The boom of a grain unloader swings up and down on a hollow pivot, and the grain passes through it. This part is the boom's half. Distances run along the pivot from the end face of the column's ring.

- The ring is 114 long and bored 140.2; the sleeve turns in it, greased.
- Two keeper plates face the ring, 29.35 off its end, one above the pivot and one below. Their curved edges leave an opening of 162.4 round it. They must hold the boom in, with a little play.
- The boom's elbow is a round shell of 103 inner radius and 3.04 wall. Its axis is square to the pivot, 136.5 from the ring's end. It has a round window of 152.8 for this part.
- A screw of 120 turns inside.
- Load: 3 kN across the pivot and 0.5 kNm of tilting in normal work; 10 kN and 1.1 kNm if the boom jams while it is being lifted.
- Swing: 0 to 40°, a few times an hour.
- 200 a year.

Journal, collar and root must share one axis, so the sleeve is turned from one piece of mild steel.

The journal is 140.0, which leaves 0.2 mm in the ring, and 84 long. In a jam its ends see about 10,000 / (140 × 84) + 6 × 1,100,000 / (140 × 84²) = 7.5 MPa, and in normal work about 3, modest for greased steel that moves slowly.

The collar is 180 across and 28.75 thick. Between ring and keepers that leaves 0.3 mm on each side, so the boom turns freely but can't come out.

The root is 152.4 to fill the elbow's window, where it is welded. It begins 69.5 from the elbow's axis, as deep as the curved edge of the window reaches, so the weld has metal all round. But at the two sides of the window that lie along the elbow, the collar leaves a torch no room outside: its back is 107.45 from the elbow's axis, and the shell reaches 103 + 3.04 = 106.04, which leaves 1.4 mm. There the seam must be welded from inside the elbow, before its ends are closed; the root stands 103 − 69.5 = 33.5 mm into the shell, enough for a fillet.

The bore is 126 throughout: 3 mm round the screw, and no step to hold grain.

CAD program (FreeCAD, mm):

```python
"""Pivot sleeve."""

import FreeCAD as App
import Part
from FreeCAD import Vector

PAD_T = 12.7
BLOCK = 19.05
TUBE = 3
BOOM_OFFSET = 320
NECK = (152.4, TUBE)
NECK_IN = 69.5  # how near a neck comes to the axis of its elbow
RING_L = 114
PIVOT_D = 140
COLLAR_D = 180
SLEW_Z, SLEW_L, MOTOR_DECK_Z = 1546, 140, 1670  # heights on the column that set the length of its spacers; the keepers stand on the same ones
GEAR_Z = SLEW_Z + SLEW_L + 6
KEEPER_Z = GEAR_Z + BLOCK + 1
SPACER_L = KEEPER_Z - MOTOR_DECK_Z - PAD_T


def turned(profile):
    """Revolves a half section (radius, z) about z."""
    points = [Vector(r, 0, z) for r, z in profile]
    face = Part.Face(Part.makePolygon(points + points[:1]))
    return Part.makeSolid(face.revolve(Vector(0, 0, 0), Vector(0, 0, 1), 360).Shells[0])


def make_pivot_sleeve():
    """Turns in the greased pivot ring; two keepers lie behind its collar.

    z runs from the root's end, in the boom's elbow, toward the column; the ring's end face is at z = 67.
    """
    shoulder, r = BOOM_OFFSET - 2 * NECK_IN - RING_L - 0.3, PIVOT_D / 2
    back = shoulder - SPACER_L + 0.6
    return turned([(63, 0), (NECK[0] / 2, 0), (NECK[0] / 2, back), (COLLAR_D / 2, back), (COLLAR_D / 2, shoulder), (r, shoulder), (r, 150), (r - 1, 151), (63, 151)])


result = make_pivot_sleeve()
Part.show(result)
```
